Each finger of a prosthetic hand bends 90°, and its motor cable loops past the knuckle every time. Behind the finger the cable needs a fixed point, so that the bending never reaches its plug.

The place is the back of a flat metal tab, 16 mm wide. Two screw heads stand on it, 3.8 mm across and 2 mm high, 4.5 mm to each side of the tab's centreline. A technician must still reach them with a key. The sleeved cable is 1.9 mm across and passes square to the tab, 10.1 mm from the centreline, beyond the tab's edge. It leaves on the left of some fingers and on the right of others. It has to go in sideways, since its plug is already on. The pull is only that of a loose loop. Four fingers per hand, 400 pieces a year.

The cable's fixed point lies beyond the tab's edge, so the clip needs a firm footing on the tab and a short arm. The two screw heads give the footing: 4 mm holes drop over them and locate the clip, and adhesive holds it. The holes go right through, so a key still reaches the screws.

The clip is a flat bar with round ends, 6.4 mm wide and 19.4 mm long. It is 2 mm thick, level with the heads. At the long end a 1.9 mm hole holds the sleeve at 10.1 mm. A slit 1.1 mm wide opens it to the end, so the cable is pressed in sideways and can't fall out.

The two holes lie evenly about the tab's centreline, so the clip turned end for end serves the other hand of cable. It is printed flat in tough resin. The slit's lips, 1.5 mm long and 1.8 mm thick at the root, are too stubby to spring; it is the sleeve, with only two thin wires in it, that flattens to pass between them.

CAD program (FreeCAD, mm):

```python
"""Lead clip. Sits over the heads of a finger's two base screws; the motor's lead is pressed in through the slit."""

import math

import FreeCAD as App
import Part
from FreeCAD import Vector

BASE_SCREW_Y = 4.5
LEAD_Y, LEAD_D, LEAD_CLIP = 10.1, 1.9, (6.4, 2)  # the clip's width and thickness
HEAD_BORE = 4

width, thick = LEAD_CLIP
span = LEAD_Y - 1.6 + BASE_SCREW_Y

# Slot-shaped body
r = width / 2
low, high = -BASE_SCREW_Y, span - BASE_SCREW_Y
outline = Part.Wire([
    Part.LineSegment(Vector(r, low, 0), Vector(r, high, 0)).toShape(),
    Part.Arc(Vector(r, high, 0), Vector(0, high + r, 0), Vector(-r, high, 0)).toShape(),
    Part.LineSegment(Vector(-r, high, 0), Vector(-r, low, 0)).toShape(),
    Part.Arc(Vector(-r, low, 0), Vector(0, low - r, 0), Vector(r, low, 0)).toShape(),
])
clip = Part.Face(outline).extrude(Vector(0, 0, thick))

# Screw head bores
bores = [Part.makeCylinder(HEAD_BORE / 2, thick, Vector(0, y, 0)) for y in (-BASE_SCREW_Y, BASE_SCREW_Y)]

# Lead hole, open through the slit
x = 0.6 * LEAD_D / 2
y = LEAD_Y + math.sqrt((LEAD_D / 2) ** 2 - x ** 2)
top = LEAD_Y + width
keyhole = Part.Wire([
    Part.Arc(Vector(-x, y, 0), Vector(0, LEAD_Y - LEAD_D / 2, 0), Vector(x, y, 0)).toShape(),
    Part.LineSegment(Vector(x, y, 0), Vector(x, top, 0)).toShape(),
    Part.LineSegment(Vector(x, top, 0), Vector(-x, top, 0)).toShape(),
    Part.LineSegment(Vector(-x, top, 0), Vector(-x, y, 0)).toShape(),
])
lead = Part.Face(keyhole).extrude(Vector(0, 0, thick))

result = clip.cut(bores + [lead]).removeSplitter()
Part.show(result)
```
